Level plate that joins one wheel's hangers to a slide block on a site robot.

- Datum: the block's centre; u outward, v toward the cart's middle. Block above: M3 on 25 x 25.
- Wheel hangers below: M5 at v 38 and 90, with u 3.5 for the inner one and u 120.5 or 141.5 for the outer one, by side.
- Side plate above: M5 at u 64.5, v 38 and 90; its inner face is at u 47.5.
- Lift stand: M5 at (110.5, 38), (152.5, 38). Swing stop: (139.3, 76.9), (129.4, 86.8). Shell bracket: (111.5, −4), (95.5, −4).
- A 15 mm belt rises through the deck at u 28.5 to 43.5, v about 40.
- Load: 200 N up from the wheel, up to 165 N of it on the outer hanger.
- Wet and dusty. One part must serve all four corners, either way up: 240 a year.

Screws enter from above and below, and the part is turned over at opposite corners. So every M5 hole is tapped right through, and the thickness follows from the thread: 8 mm gives an M5 thread of 1.6 diameters, of which the screws use at least 1.4. 6061-T6 plate holds such threads better than softer sheet. The laser cuts the outline, and a jig places all the holes.

The belt needs a notch, 24 mm wide and open toward the cart's middle. Behind it a strip 40 mm deep joins the inner and outer parts. With 165 N on the outer hanger, up to 130 mm from the notch's far side, the strip carries 21.5 N m: 21,500 / (40 x 8² / 6) = 50 MPa, far below the alloy's 240. The notch's inner corners are rounded to 5 all the same.

A window of 50 x 28 lies between the hanger screws. Each deck leaves some threads unused, which costs less than keeping four variants. The plate is left bare, so wet cement must be washed off.

The model, in build123d:

```python
"""Deck. Joins a wheel's cheeks (its hangers), the side plate and the lift's stand to a width block; the belt passes through its notch.

Drawn in plan on the cart's axes: the block's centre is at x = -49.5, y = 280, with u along -x and v along -y. z = 0 is the middle of the thickness.
"""

import math
from build123d import *

TOOL_ANGLE = 45
THICK = 3
SLAB = 8
CLEAR = {3: 3.4, 4: 4.5, 5: 5.5, 6: 6.6, 8: 8.4}  # ISO 273 clearance holes
CUT = Mode.SUBTRACT
END_SCREW_X = -153
BAR = 20
CROSS_Y = 280
CROSS_Z = 165
GUIDE_H = 16
BLOCK_HOLES = [(a, b) for a in (-12.5, 12.5) for b in (-12.5, 12.5)]
BLOCK_X = -49.5
DECK_Z = CROSS_Z - BAR / 2 - GUIDE_H  # height of the deck's top face on the cart
SIDE_X = -97
FOOT_Y = 175
DECK_SCREWS_Y, FOOT_SCREW_X = (190, 242), -114
INNER_CHEEK, WHEEL_CHEEK, ROLLER_CHEEK = -69, -183, -204  # the faces that the axles butt on
CHEEK_SCREW = 16
DECK = [(-210, FOOT_Y, 4), (SIDE_X, FOOT_Y, 3), (SIDE_X, 260, 5), (INNER_CHEEK - 4, 260, 5), (INNER_CHEEK - 4, FOOT_Y, 3), (-40, FOOT_Y, 4),
        (-40, 260, 4), (-20, 260, 4), (-20, 300, 4), (-172, 300, 4), (-172, 260, 8), (-210, 254, 4)]
DECK_WINDOW = ((-174, -124), (203, 231))
BRACKET_SCREWS = [(END_SCREW_X + dx, 284) for dx in (-8, 8)]
SWING_AT = (-140, -DECK_SCREWS_Y[1])
STAND_DECK_SCREWS = [(x, SWING_AT[1]) for x in (-160, -202)]
FLOAT_R = 62
FLOAT_SCREWS = (-7, 7)


def at_z(z):
    return Plane.XY.offset(z)


def outline(points):
    """A face through corners (u, v), or (u, v, radius) where they are rounded."""
    corners, edges = [], []
    for before, here, after in zip([points[-1], *points], points, [*points[1:], points[0]]):
        p, r = Vector(*here[:2]), here[2] if len(here) > 2 else 0
        a, b = (Vector(*before[:2]) - p).normalized(), (Vector(*after[:2]) - p).normalized()
        half = math.radians(a.get_angle(b)) / 2
        corners.append((p + a * (r / math.tan(half)), p + (a + b).normalized() * (r / math.sin(half) - r), p + b * (r / math.tan(half))) if r else (p, p, p))
    for (a, middle, b), (c, _, _) in zip(corners, [*corners[1:], corners[0]]):
        if (a - b).length > 1e-6:
            edges.append(Edge.make_three_point_arc(a, middle, b))
        if (b - c).length > 1e-6:
            edges.append(Edge.make_line(b, c))
    return Face(Wire(edges))


def oblong(u, v, r=0):
    """Corners of a rectangle over two spans; a single number is a size about 0."""
    (u0, u1), (v0, v1) = [s if isinstance(s, tuple) else (-s / 2, s / 2) for s in (u, v)]
    return [(u0, v0, r), (u1, v0, r), (u1, v1, r), (u0, v1, r)]


def prism(plane, points, depth, mode=Mode.ADD):
    extrude(plane * outline(points), abs(depth), dir=plane.z_dir * math.copysign(1, depth), mode=mode)


def pegs(d, plane, points, depth, mode=Mode.ADD):
    discs = [plane * Face(Wire.make_circle(d / 2, Plane((*p, 0)))) for p in points]
    extrude(discs, abs(depth), dir=plane.z_dir * math.copysign(1, depth), mode=mode)


def holes(d, plane, points, depth):
    pegs(d, plane, points, depth, CUT)


SWING_FRAME = Pos(*SWING_AT) * Rot(0, 0, 180 + TOOL_ANGLE)  # on the pivot, turned like the lift
FLOAT_PLACE = SWING_FRAME * Pos(0, -FLOAT_R, DECK_Z)
DECK_TAPS = [(x, y) for x in (FOOT_SCREW_X, INNER_CHEEK + CHEEK_SCREW, WHEEL_CHEEK - THICK + CHEEK_SCREW, ROLLER_CHEEK - THICK + CHEEK_SCREW) for y in DECK_SCREWS_Y]
FLOAT_DECK_SCREWS = [tuple((FLOAT_PLACE * Pos(x, 0)).position)[:2] for x in FLOAT_SCREWS]
DECK_TAPS += [(x, -y) for x, y in STAND_DECK_SCREWS + FLOAT_DECK_SCREWS]
DECK_BLOCK_SCREWS = [(BLOCK_X + a, CROSS_Y + b) for a, b in BLOCK_HOLES]

with BuildPart() as deck:
    prism(at_z(-SLAB / 2), DECK, SLAB)
    holes(5, at_z(-SLAB / 2), DECK_TAPS + BRACKET_SCREWS, SLAB)
    holes(CLEAR[3], at_z(-SLAB / 2), DECK_BLOCK_SCREWS, SLAB)
    prism(at_z(-SLAB / 2), oblong(*DECK_WINDOW, 8), SLAB, CUT)

result = deck.part
```
